The steel roof of a cabinet cooling unit has outside air at up to 55 °C above it and chilled air below. We want insulation on its underside to cut the heat coming in and to keep the metal from sweating.

Measure x from the unit's centreline and y from its front, in mm. The flat underside is free between sealant beads: x = -97 to 97, y = 54.5 to 115.6. Two stuck-on mounts, each 12 x 12, need bare steel: a probe clip centred on x = 0, y = 70, and a cable tie mount on x = 60, y = 80. The top of a fan lies 15 below the roof, and its air must still get round.

There is no load but its own weight, hanging, for the life of the unit. Quantity: 3,000 a year.

Insulation that hangs upside down in damp air must be light, closed to water and well stuck. I choose self-adhesive closed-cell EPDM foam, die cut from sheet.

At 4 thick and an assumed conductivity of 0.04 W/mK it passes 10 W/m² per kelvin, where bare steel is no barrier at all. It still leaves 11 of air space above the fan.

The pad is 192 x 59.8. That covers nearly all the free area and stays clear of the sealant beads, so the adhesive lies on flat steel everywhere.

Two 14 x 14 windows leave 1 all round the probe clip and the tie mount, which then stick to metal and not to foam. Corners have a 1 radius.

CAD program (OpenSCAD, mm):

```openscad
// Roof lining.

$fn = 96;

UPPER_Y = 50;
FRAME_Y = 119.8;
WALL_X = 101;
LINING = 4;

probe = [0, 70];  // outlet air
tie = [60, 80];

// A die-cut pad; windows are [x, y, width, height]
module foam(outline, t, windows = []) {
    linear_extrude(t)
        difference() {
            rounded(1) polygon(outline);
            for (w = windows)
                translate([w[0], w[1]])
                    rounded(1) square([w[2], w[3]], center = true);
        }
}

module rounded(r) {
    offset(r) offset(delta = -r) children();
}

function corners(x0, x1, y0, y1) = [[x0, y0], [x1, y0], [x1, y1], [x0, y1]];

foam(
    corners(5 - WALL_X, WALL_X - 5, UPPER_Y + 5, FRAME_Y - 5),
    LINING,
    [[probe[0], probe[1], 14, 14], [tie[0], tie[1], 14, 14]]
);
```
